The top cover of a pool cleaner has an open slot at the rear, so that it can be lowered past a pipe and its float arm. This part closes the slot. Datum: pool floor under the vacuum tube; y rear, z up, mm.
- Slot: at z 171, half-width 17.1 at y 61 and 21.6 at y 180; its sides lean in by 0.6 degrees upward.
- It continues the cover's outline, which crests at (y 90, z 248) and falls through (97,242), (100,223), (111,203), (135,189), (166,184).
- Upright feed pipe: 30.4 across, at y 61.
- Float arm: 13 across with ridges to 13.5, along y at z 231.
- Float: 74 across, clicked onto the arm from y 102 to 226. It pulls off to the rear.
- Tower behind: rear face y 172, top z 171. Screw holes for 3.5 screws at x ±15, z 158.
- A jet swivels 12 degrees each way about (y 165.2, z 154), on a stem 10 across.
- Sun and chlorinated water. It comes off with a screwdriver. 40,000 a year.

The outline and the slot are given, so the part becomes a 2.3 mm strip of ABS bent along the cover's profile, with 0.3 mm less than the slot on each side. ABS is cheap and takes colour well. It weathers less well than ASA, which is tolerable in a part that two screws release once the float is off.

The front edge is cut round, about 2 mm clear of the feed pipe. The float arm passes a hole of about 15 mm, enough for its ridges, so the insert slides on from the rear over the arm, before the float.

At the bottom a tab, 2.6 mm thick, hangs down behind the tower to z 142. Its two 4 mm holes take the screws, and an 18 mm hole lets the jet swivel. The part lifts from a mould parted along its underside. Slides form the tab's faces and the arm's hole.

The model, in OpenSCAD:

```openscad
// Rear insert.

$fn = 96;

TYRE_D = 185;
AXLE_Z = TYRE_D / 2;
TOWER_Y = 172;
TOWER_TOP = 171;
SMALL_HOLE = 4;
FEED_Y = 61;
THRUST_Z = 154;
BALL_HOLE_D = 18;
RETAINER_SCREWS = [[-15, 158], [15, 158], [0, 137]];
ARM_D = 13;
FLOAT_Z = 231;
COVER_T = 2.3;
FIN_CREST = [[-80, 138], [-69, 159], [-52, 185], [-30, 209], [0, 229], [42, 243], [90, 248]];
FIN_HOLLOW = [[97, 242], [100, 223], [111, 203], [135, 189], [166, 184]];
SLOT_FRONT = 16.5;
SLOT_REAR = 21;

STEPS = 24;  // segments between two points of a curve
eps = 0.01;

// Distance run along the points, at each of them.
function runs(p) =
    [for (i = 0, s = 0; i < len(p); s = s + (i + 1 < len(p) ? norm(p[i + 1] - p[i]) : 0), i = i + 1) s];

// Slope at the first of four points, of the cubic through them.
function end_slope(p, t) =
    let (a = (p[1] - p[0]) / (t[1] - t[0]),
         b = (p[2] - p[1]) / (t[2] - t[1]),
         c = (p[3] - p[2]) / (t[3] - t[2]),
         ab = (b - a) / (t[2] - t[0]),
         bc = (c - b) / (t[3] - t[1]))
    a + ab * (t[0] - t[1]) + (bc - ab) * ((t[0] - t[1]) * (t[0] - t[2]) / (t[3] - t[0]));

// Evens out the inner slopes until the curvature is continuous.
function relax(p, t, m, rounds) =
    rounds == 0 ? m :
    let (n = len(p) - 1)
    relax(p, t, [
        m[0],
        for (i = [1:n - 1])
            let (g = t[i] - t[i - 1], h = t[i + 1] - t[i])
            (3 * ((p[i] - p[i - 1]) * (h / g) + (p[i + 1] - p[i]) * (g / h))
                - h * m[i - 1] - g * m[i + 1]) / (2 * (g + h)),
        m[n]
    ], rounds - 1);

// Slopes of the smooth curve through the points.
function slopes(p) =
    let (t = runs(p), n = len(p) - 1)
    relax(p, t, [
        end_slope([for (k = [0:3]) p[k]], [for (k = [0:3]) t[k]]),
        for (i = [1:n - 1]) (p[i + 1] - p[i - 1]) / (t[i + 1] - t[i - 1]),
        end_slope([for (k = [0:3]) p[n - k]], [for (k = [0:3]) t[n - k]])
    ], 50);

// Cubic from a to b that leaves along u and arrives along v, without its last point.
function cubic(a, b, u, v) = [
    for (k = [0:STEPS - 1])
        let (s = k / STEPS, r = 1 - s)
        a * ((1 + 2 * s) * r * r) + u * (s * r * r) + b * (s * s * (3 - 2 * s)) - v * (s * s * r)
];

// Smooth curve through the points, without its last point.
function curve(p, m) = [
    for (i = [0:len(p) - 2])
        let (h = norm(p[i + 1] - p[i]))
        each cubic(p[i], p[i + 1], m[i] * h, m[i + 1] * h)
];

function span(v) = abs(v[0]) + abs(v[1]);

function blend(a, b, u, v) =
    cubic(a, b, u * (span(b - a) / span(u)), v * (span(b - a) / span(v)));

// Points of a curve, moved to its right-hand side.
function beside(p, by) =
    let (m = slopes(p))
    [for (i = [0:len(p) - 1]) p[i] + by * [m[i][1], -m[i][0]] / norm(m[i])];

// The fin seen from the side: its crest, and the hollow under the float.
module fin_side(wall) {
    crest = beside(FIN_CREST, wall);
    hollow = beside(FIN_HOLLOW, wall);
    crest_m = slopes(crest);
    hollow_m = slopes(hollow);
    c = len(crest) - 1;
    h = len(hollow) - 1;
    back = [
        [TOWER_Y - 1.4 - wall, FIN_HOLLOW[h][1] - 5.5],
        [TOWER_Y - 0.4 - wall, AXLE_Z - 8]
    ];
    polygon(concat(
        curve(crest, crest_m),
        blend(crest[c], hollow[0], crest_m[c], hollow_m[0]),
        curve(hollow, hollow_m),
        blend(hollow[h], back[0], hollow_m[h], back[1] - back[0]),
        back,
        [[crest[0][0], AXLE_Z - 8]]
    ));
}

// A prism that has the given outline at start and narrows toward end.
module drafted(start, end, angle) {
    hull() {
        translate([0, 0, start < end ? start : start - eps])
            linear_extrude(eps) children();
        translate([0, 0, start < end ? end - eps : end])
            linear_extrude(eps)
                offset(delta = -abs(end - start) * tan(angle)) children();
    }
}

// The opening behind the feed pipe, which the rear insert closes.
module slot_plan(gap) {
    polygon([
        [-SLOT_FRONT + gap, FEED_Y], [SLOT_FRONT - gap, FEED_Y],
        [SLOT_REAR - gap, TOWER_Y + 8], [-SLOT_REAR + gap, TOWER_Y + 8]
    ]);
}

// An outline in y and z, extruded to both sides of the middle.
module across(width) {
    rotate([90, 0, 90]) linear_extrude(width, center = true) children();
}

module arm_hole() {
    translate([0, 90, FLOAT_Z]) rotate([-90, 0, 0])
        cylinder(h = 20, d1 = ARM_D + 1.6, d2 = ARM_D + 2.2);
}

module tower_hole(x, z, d) {
    translate([x, TOWER_Y - 1, z]) rotate([-90, 0, 0]) cylinder(h = 5, d = d);
}

low = RETAINER_SCREWS[0][1] - 16;

module tab_side() {
    r = 2;
    rear = TOWER_Y + COVER_T + 0.3;
    turn = 90 - atan2(1.5, rear - (TOWER_Y - 3));
    middle = [rear - r, TOWER_TOP + 4.5 - r * tan(turn / 2)];
    polygon([
        [TOWER_Y, low],
        [rear, low],
        for (k = [0:STEPS]) middle + r * [cos(turn * k / STEPS), sin(turn * k / STEPS)],
        [TOWER_Y - 3, TOWER_TOP + 6],
        [TOWER_Y - 3, TOWER_TOP + 1],
        [TOWER_Y, TOWER_TOP + 1]
    ]);
}

difference() {
    union() {
        intersection() {
            across(60) difference() {
                fin_side(0);
                fin_side(COVER_T);
            }
            drafted(TOWER_TOP + 1, 260, 0.6) slot_plan(-0.3);
        }
        // tab behind the tower
        intersection() {
            across(60) tab_side();
            drafted(TOWER_TOP + 8, low - 1, 0.6)
                translate([-SLOT_REAR, 160]) square([2 * SLOT_REAR, 30]);
        }
    }
    translate([0, FEED_Y, 230])
        cylinder(h = 30, d1 = 2 * SLOT_FRONT + 1.4, d2 = 2 * SLOT_FRONT + 2.2);
    translate([-30, 40, 200]) cube([60, FEED_Y + 9 - 40, 60]);
    arm_hole();
    tower_hole(0, THRUST_Z, BALL_HOLE_D);
    for (i = [0:1])
        tower_hole(RETAINER_SCREWS[i][0], RETAINER_SCREWS[i][1], SMALL_HOLE);
}
```
